- Purpose: the bracket from which a steel stay hangs, under the rear of a tilting table top.
- Datum: the pivot's axis, 13 mm below the board's underside, parallel to the rear edge.
- Pivot pin: 8 mm in diameter, passing through the bracket and the stay's head.
- Stay's head: 72 mm wide. It needs 1.5 mm of free movement to each side.
- The stay itself is 76 mm wide. Its front face hangs 13 mm behind the axis and sweeps round below it as the stay is pulled forward.
- A torsion spring on the pin rests one leg against the bracket, reaching about 25 mm forward of the axis, with 1 N m.
- Loads: 265 N upwards when the top is leaned on; 0.8 kN forwards when a knee hits the stay.
- The board is 19.3 mm MDF. 1,000 brackets a year.

A pin that needs support on both sides of the stay's head calls for a U. It is laser-cut from 2 mm S235, folded on a press brake and powder-coated. Outside it is 79 mm wide: 72 for the head, 1.5 of play on each side and two walls.

The ears end 8 mm behind and 8 mm below the axis. The stay, too wide to swing between them, passes at 13 mm, so it clears them all the way round. The pin holes are 8.5 mm to allow for the coat, and lie clear of the bends.

Leaning on the top only presses the bracket against the board. The knee is the hard case: 0.8 kN at 13 mm tries to peel off the rear end. So the back runs 62 mm forward, with four 5.2 mm screw holes 18 and 50 mm ahead of the axis. The rear pair then sees about 110 N of pull per screw. The spring's leg rests on the same back.

The model, in FreeCAD:

```python
"""Stay clip. Screwed under the tilting top, with an ear on each side of the stay's head."""

import FreeCAD as App
import Part
from FreeCAD import Vector

SHEET_T, BEND_R = 2, 2  # 14 gauge
SCREW_HOLE = 5.2
PIVOT_DROP = 13
PIN_HOLE = 8.5
EAR_R = 8
YOKE_W = 72
SIDE_PLAY = 1.5  # each way on the pin
CLIP_W, CLIP_L = YOKE_W + 2 * (SIDE_PLAY + SHEET_T), 70
CLIP_HOLES = [(x, y) for x in (-20, 20) for y in (-18, -50)]


def edges_along(shape, axis, z):
    """The straight edges of the shape that run along the axis at height z."""
    return [
        e
        for e in shape.Edges
        if all(abs(v.Point.z - z) < 1e-6 for v in e.Vertexes)
        and abs(e.tangentAt(e.FirstParameter).dot(axis)) > 0.999
    ]


def yoke(width, length):
    """A U with its back on z = 0 and the pivot pin through its ears; the origin is over the pivot."""
    height = PIVOT_DROP + EAR_R
    inside_w = width - 2 * SHEET_T
    inside = Part.makeBox(
        inside_w, length, height - SHEET_T, Vector(-inside_w / 2, EAR_R - length, -height)
    )
    inside = inside.makeFillet(BEND_R, edges_along(inside, Vector(0, 1, 0), -SHEET_T))
    pin = Part.makeCylinder(
        PIN_HOLE / 2, 2 * width, Vector(-width, 0, -PIVOT_DROP), Vector(1, 0, 0)
    )
    body = Part.makeBox(width, length, height, Vector(-width / 2, EAR_R - length, -height))
    body = body.makeFillet(BEND_R + SHEET_T, edges_along(body, Vector(0, 1, 0), 0))
    body = body.makeFillet(EAR_R, edges_along(body, Vector(1, 0, 0), -height))
    return body.cut(inside).cut(pin)


result = yoke(CLIP_W, CLIP_L)
for x, y in CLIP_HOLES:
    result = result.cut(
        Part.makeCylinder(SCREW_HOLE / 2, 3 * SHEET_T, Vector(x, y, -2 * SHEET_T))
    )

Part.show(result)
```
